This part turns a cat toy's tail in the rear case. Positions in mm run rearward from the front face of the case's bearing wall.

- Case: bores of 8.2 in the wall (0 to 1.5) and in a collar (5.5 to 8), then a mouth of 20.8 ending at 10. The motor's cradle ends at −2.4. Keep hair out.
- Motor shaft: 3 across, 2.5 over the flat, ending at 6. It floats 0.4 sideways and gives 28 mN m at most, 370 rpm.
- Stick: tenon 11.58 x 10, on a line leaning 65° from the axis, which it meets at 14. Its shoulder sits 27 along that line.
- Rope: 6 thick, through the stick; inner knot about 20 x 17.
- Rear cap: spigot 23.1 x 1.8, rim at 29.5, 2 mm screw 8.2 off axis, opposite the stick.
- Pull: 50 N along the rope, or straight back at 47 from the axis.
- 100,000 a year.

The case, not the motor, has to carry the tail. Acetal runs dry on plastic and is strong enough for the lever.

An 8 mm journal turns in the case's bores. Its 11.5 mm flange pulls on the front wall. The D bore grips the shaft over 4 mm only and is relieved ahead of that, so the hub may tilt without bending the shaft. A 20 mm skirt inside the mouth leaves 0.4 mm for hair.

Pulled straight back, the journal bends with 50 x 47 = 2,350 N mm. Its bored section of 49 mm³ then sees 48 MPa, against about 65 for acetal. The drum's floor is 2.5 mm thick to lead that load in; the peak there is estimated at 58 MPa and has to be tested.

The drum, 26 mm across with 1.3 mm walls, houses the knot. The leaning cup cannot be cored in one draw, so two cores along the axis hollow it and the web between them is drilled out to 11.5 mm, together with the 6.5 mm rope hole.

The part in FreeCAD (millimetres):

```python
"""Hub.

z runs forward along the axis, and the front face of the case's bearing wall lies at z = -32; the stick leans toward +y.
"""

import math
import FreeCAD as App
import Part
from FreeCAD import Vector

TAIL_LEAN = 65
TAIL_ROOT_Z, CUP_RIM = -46, 27  # where the rope's line meets the axis, and the rim of the hub's cup along it
CUP_D = 14.5
CUP_BORE = 11.5
TENON_L = 10
CUP_WEB, CUP_WINDOW_W = 3.8, 7  # a web is moulded across the cup and drilled out, so that the front wall holds the tenon down to its end
CUP_DEPTH, CUP_POINT = TENON_L + 0.3, CUP_BORE / 2 * 0.6  # drilled deeper than the tenon, which must not bottom; the drill's point
ROPE_HOLE = 6.5
DRAFT = 0.6
TAIL_END_Z = -42
COLLAR_Z = (-40, -32)
SCREW_D = 2
PILOT_D = 1.6
BOSS_D = 4.4
PILOT_DEPTH = 5.6
RIB_T = 1
MOTOR_FACE_Z = -28
SHAFT_D = 3
SHAFT_FLAT = 2.5
SHAFT_L = 10
MOTOR_FLOAT = 0.4
SHAFT_PLAY = 0.1
SHAFT_GRIP = 4
SHAFT_END_PLAY = 1
JOURNAL_D, FLANGE_D, FLANGE_T, END_PLAY = 8, 11.5, 1.5, 0.2
SKIRT_D, HUB_D, HUB_WALL, HUB_FLOOR, HUB_GAP, HUB_END_Z = 20, 26, 1.3, 2.5, 0.7, -61.5  # HUB_FLOOR leads the tail's leverage into the journal; HUB_GAP: from the housing's mouth to the drum
CAP_SPIGOT = 1.8
CAP_SCREW_Y = -8.2
FAR = 100


def sin(degrees):
    return math.sin(math.radians(degrees))


def cos(degrees):
    return math.cos(math.radians(degrees))


def tan(degrees):
    return math.tan(math.radians(degrees))


def slab(x=(-FAR, FAR), y=(-FAR, FAR), z=(-FAR, FAR)):
    """A block between limits."""
    return Part.makeBox(x[1] - x[0], y[1] - y[0], z[1] - z[0], Vector(x[0], y[0], z[0]))


def turned(*points):
    """A solid of revolution about z, from the corners (radius, z) of its section."""
    corners = [Vector(r, 0, z) for r, z in points]
    face = Part.Face(Part.makePolygon(corners + corners[:1]))
    return face.revolve(Vector(0, 0, 0), Vector(0, 0, 1), 360)


def pilot(depth=PILOT_DEPTH):
    """The cored hole for a tapping screw, along +z, with its lead-in and draft."""
    draft = depth / 2 * sin(DRAFT)
    return turned((0, 0), (SCREW_D / 2, 0), (PILOT_D / 2 + draft, 0.3), (PILOT_D / 2 - draft, depth), (0, depth))


ROPE_LINE = App.Placement(Vector(0, 0, TAIL_ROOT_Z), App.Rotation(Vector(1, 0, 0), TAIL_LEAN - 180)).toMatrix()  # in the hub's frame, z along the rope
HUB_FRONT_Z, SKIRT_Z, DRUM_Z = COLLAR_Z[1] + END_PLAY + FLANGE_T, COLLAR_Z[0] - END_PLAY, TAIL_END_Z - HUB_GAP
SHAFT_END_Z = MOTOR_FACE_Z - SHAFT_L
CAP_SEAT_Z = HUB_END_Z + CAP_SPIGOT - 0.8  # the cap's well meets the hub's screw boss here


def hub_chamber(grow=0):
    """The room of the inner knot, which widens toward the cap."""
    narrow, floor = SKIRT_D / 2 - HUB_WALL + grow, SKIRT_Z - HUB_FLOOR + grow
    bore, step = HUB_D / 2 - HUB_WALL + grow, DRUM_Z - HUB_WALL + grow
    return turned((0, floor), (narrow - 0.1, floor), (narrow, step), (bore - 0.8, step), (bore - 0.2, step - 0.6), (bore, HUB_END_Z + 0.4), (bore + 0.3, HUB_END_Z), (0, HUB_END_Z))


def core_section(wide, low, high, z, grow=0):
    """The rectangular outline of a core at height z."""
    x, low, high = wide / 2 + grow, low - grow, high + grow
    return Part.makePolygon([Vector(-x, low, z), Vector(x, low, z), Vector(x, high, z), Vector(-x, high, z), Vector(-x, low, z)])


def cup_cores():
    """Two cores hollow the cup along the hub's axis, with the web between them: one through a window under the tenon, one past the lip of the rear wall."""
    lip, depth = CUP_RIM * sin(TAIL_LEAN) - CUP_BORE / 2 * cos(TAIL_LEAN), CUP_RIM * cos(TAIL_LEAN)
    bore, cores = Part.makeCylinder(CUP_BORE / 2, CUP_RIM), []
    for wide, (low, high), start, way in ((CUP_WINDOW_W, (HUB_D / 2, lip - CUP_WEB), TAIL_ROOT_Z - depth - CUP_BORE / 2, 1), (CUP_BORE, (lip, lip + CUP_BORE), TAIL_ROOT_Z, -1)):
        core = Part.makeLoft([core_section(wide, low, high, start),
                              core_section(wide, low, high, start + way * FAR / 2, FAR / 2 * tan(DRAFT))], True, True)
        room = bore.fuse(slab(y=sorted((0, -way * FAR)))).removeSplitter()
        cores.append(core.common(room.transformed(ROPE_LINE)))
    return cores


def boss_section(z, grow=0):
    """The outline of the screw boss and its rib at height z."""
    radius, x, end = BOSS_D / 2 - 0.1 + grow, RIB_T / 2 + grow, -HUB_D / 2 - grow
    y = CAP_SCREW_Y - math.sqrt(radius ** 2 - x ** 2)
    left, right = Vector(-x, y, z), Vector(x, y, z)
    arc = Part.Arc(left, Vector(0, CAP_SCREW_Y + radius, z), right).toShape()
    rib = Part.makePolygon([right, Vector(x, end, z), Vector(-x, end, z), left])
    return Part.Wire([arc] + rib.Edges)


drilled = True

flange, journal, skirt, rim = FLANGE_D / 2, JOURNAL_D / 2, SKIRT_D / 2, HUB_D / 2
relief, bore = SHAFT_D / 2 + MOTOR_FLOAT, CUP_BORE / 2

# of the cap's screw, tied to the wall
boss = Part.makeLoft([boss_section(CAP_SEAT_Z), boss_section(SKIRT_Z, (SKIRT_Z - CAP_SEAT_Z) * tan(DRAFT))], True, True)
boss = boss.common(hub_chamber(HUB_WALL / 2))

hub = turned((0, HUB_FRONT_Z), (flange - 0.3, HUB_FRONT_Z), (flange, HUB_FRONT_Z - 0.3), (flange, HUB_FRONT_Z - FLANGE_T + 0.1), (journal, HUB_FRONT_Z - FLANGE_T),
             (journal, SKIRT_Z), (skirt - 0.4, SKIRT_Z - 0.25), (skirt, SKIRT_Z - 0.65), (skirt, DRUM_Z), (rim - 0.9, DRUM_Z - 0.1), (rim, DRUM_Z - 1), (rim, HUB_END_Z), (0, HUB_END_Z))
cup = Part.makeCylinder(CUP_D / 2, CUP_RIM - rim / 2, Vector(0, 0, rim / 2))
hub = hub.fuse(cup.transformed(ROPE_LINE)).removeSplitter()
if drilled:
    drill = turned((0, CUP_RIM), (bore, CUP_RIM), (bore, CUP_RIM - CUP_DEPTH), (0, CUP_RIM - CUP_DEPTH - CUP_POINT))
    hub = hub.cut(drill.transformed(ROPE_LINE))
    rope_hole = Part.makeCylinder(ROPE_HOLE / 2, CUP_RIM - rim / 2, Vector(0, 0, rim / 2))
    hub = hub.cut(rope_hole.transformed(ROPE_LINE))
for core in cup_cores():
    hub = hub.cut(core)
hub = hub.cut(hub_chamber())
hub = hub.fuse(boss).removeSplitter()
hub = hub.cut(pilot(PILOT_DEPTH + 3).translated(Vector(0, CAP_SCREW_Y, CAP_SEAT_Z)))

# D bore, a sliding fit on the N20's shaft, whose flat carries the torque
shaft_end = SHAFT_END_Z - SHAFT_END_PLAY
d_bore = Part.makeCylinder((SHAFT_D + SHAFT_PLAY) / 2, HUB_FRONT_Z - shaft_end, Vector(0, 0, shaft_end))
d_bore = d_bore.cut(slab(y=(SHAFT_FLAT - SHAFT_D / 2 + SHAFT_PLAY / 2, FAR)))
hub = hub.cut(d_bore)
grip = SHAFT_END_Z + SHAFT_GRIP  # relieved ahead of here: the flat drives midway between the lands, and the hub may tilt on it
hub = hub.cut(turned((0, HUB_FRONT_Z), (relief + 0.4, HUB_FRONT_Z), (relief + 0.05, HUB_FRONT_Z - 0.4), (relief, grip + 1), (relief - 1, grip), (0, grip)))

result = hub.removeSplitter()
Part.show(result)
```
